Bracket that hangs one corner of a drone's camera frame from a rail. Seen from the front it reaches out to the left. Positions are outboard and down from the rail's axis.

- Rail: laminate tube, 12 mm, running fore and aft. The bracket grips it anywhere along its length and must not crush it.
- Below, a 3 mm plate is screwed on from underneath by two M2.5 x 10 screws, 19.5 and 49.5 mm out. Its top face lies 97 mm down.
- An electronics box, 43 x 32 mm and 25 g, is taped to the front, centred 16 mm out and 33 mm down.
- Load: 32 N downward in a hard landing, 33 mm out and 28 mm ahead of the two screws' line.
- Outdoor use. 6,000 a year.

The shape is a clamp, a post, a slanting strut and a foot in one plane, so I die-cast it against a flat front face. That face also takes the box's tape, on a 1.6 mm plate beside the post.

The bracket is 10 mm deep. Post, strut and foot are hollowed from behind to 1.6 mm walls, which saves weight and cools evenly. The load ahead of the post bends it most: 32 N × 28 mm = 0.9 N m on about 70 mm³, or 13 MPa. The 33 mm outward adds about 7 MPa.

The clamp is reamed to 12 mm, slit by 1.6 mm and closed by one M2.5 screw, so it grips round the tube without denting it at one spot. The foot's underside is faced after casting, because it sets the plate's height. It is 8 mm high and tapped right through, for the 7 mm of screw that passes the plate.

CAD program (CadQuery, mm):

```python
"""Right hanger. The rail's axis is at x = -77, z = 396; outboard is -x, and the flat front face lies at y = 0 and looks toward -y.
It is drawn on the +x side and then mirrored."""

import cadquery as cq

CAST_STOCK = 0.5
FREE = {2.5: 2.7, 3: 3.2, 4: 4.2}
RAIL_X = 77
RAIL_Z = 396
RAIL_D = 12
HANGER_T = 10
KNEE_Z = 350
FOOT_X = (93, 130)
FOOT_Z = 299
FOOT_SCREWS, FOOT_H, HANGER_WALL, HANGER_DRAFT = (96.5, 126.5), 8, 1.6, 1.5


def outline(*corners):
    """A polygon from corners (u, v)."""
    return cq.Sketch().polygon([*corners, corners[0]])


def disc(d, centre):
    return cq.Sketch().push([centre]).circle(d / 2).reset()


def recess(sketch, amount, taper):
    """Pockets of a casting, with draft and rounded floors."""
    return back.placeSketch(sketch).extrude(amount, taper=taper).edges("<Y").fillet(0.6)


def bore(at, d, depth):
    """What an upright drill or tap takes away."""
    return cq.Workplane("XY", origin=at).circle(d / 2).extrude(depth)


SLIT = 1.6
CLAMP_EAR = 5.8
HANGER_CLAMP = (RAIL_X - 10.5, HANGER_T / 2, RAIL_Z)

left, right, foot_top, wall = RAIL_X - 6, RAIL_X + 6, FOOT_Z + FOOT_H, HANGER_WALL
strut = [(left + 1, KNEE_Z - 3), (104, foot_top - 1), (119, foot_top - 1), (right - 1, KNEE_Z + 4)]
foot = [(FOOT_X[0], FOOT_Z - CAST_STOCK), (FOOT_X[1], FOOT_Z - CAST_STOCK), (FOOT_X[1], foot_top), (FOOT_X[0], foot_top)]
inner, outer = FOOT_SCREWS[0] + 2.3, FOOT_SCREWS[1] - 2.3
pockets = (((left + wall, KNEE_Z + 7.5), (right - wall, KNEE_Z + 7.5), (right - wall, RAIL_Z - 8.5), (left + wall, RAIL_Z - 8.5)),
           ((78.5, 341.3), (105.2, foot_top), (116.2, foot_top), (85.5, 346.8)),
           ((inner, FOOT_Z + wall), (outer, FOOT_Z + wall), (outer, foot_top - wall), (inner, foot_top - wall)))
front = cq.Workplane("XZ")
back = cq.Workplane("XZ", origin=(0, HANGER_T, 0))

plate = outline((left + 1, KNEE_Z), (118, KNEE_Z), (118, 388), (left + 1, 388)).vertices(">X").fillet(3).reset()
part = front.placeSketch(plate).extrude(-wall)
for shape in (disc(18, (RAIL_X, RAIL_Z)), disc(15, (RAIL_X, KNEE_Z)), outline(*strut),
              outline(*foot).vertices(">Y").fillet(2).reset(),
              outline((left, KNEE_Z), (right, KNEE_Z), (right, RAIL_Z), (left, RAIL_Z))):
    part = part.union(front.placeSketch(shape).extrude(-HANGER_T, taper=HANGER_DRAFT))
ear = outline((RAIL_X - 13.5, RAIL_Z - CLAMP_EAR), (RAIL_X, RAIL_Z - CLAMP_EAR),
              (RAIL_X, RAIL_Z + CLAMP_EAR), (RAIL_X - 13.5, RAIL_Z + CLAMP_EAR)).vertices("<X").fillet(1).reset()
part = part.union(front.placeSketch(ear).extrude(2 - HANGER_T, taper=HANGER_DRAFT))

for pocket in (disc(15 - 2 * wall, (RAIL_X, KNEE_Z)),
               *[outline(*corners).vertices().fillet(1.2).reset() for corners in pockets]):
    part = part.cut(recess(pocket, HANGER_T - wall, 2 * HANGER_DRAFT))

# The clamp's slit and the machined underside of the foot
part = part.cut(cq.Workplane("XY", origin=HANGER_CLAMP).box(12, HANGER_T, SLIT))
part = part.cut(
    cq.Workplane("XY", origin=(sum(FOOT_X) / 2, HANGER_T / 2, FOOT_Z))
    .rect(FOOT_X[1] - FOOT_X[0] + 10, HANGER_T + 10)
    .extrude(-4 * CAST_STOCK)
)

# The rail's bore
part = part.cut(front.pushPoints([(RAIL_X, RAIL_Z)]).circle(RAIL_D / 2).extrude(-HANGER_T))

# A clearance hole in the first ear of the slit clamp and a thread in the second
x, y, z = HANGER_CLAMP
part = part.cut(bore((x, y, z - CLAMP_EAR), FREE[2.5], CLAMP_EAR - 0.6))
part = part.cut(bore(HANGER_CLAMP, 2.5, CLAMP_EAR))
for x in FOOT_SCREWS:
    part = part.cut(bore((x, HANGER_T / 2, FOOT_Z), 2.5, FOOT_H))

result = part.mirror("YZ")
```
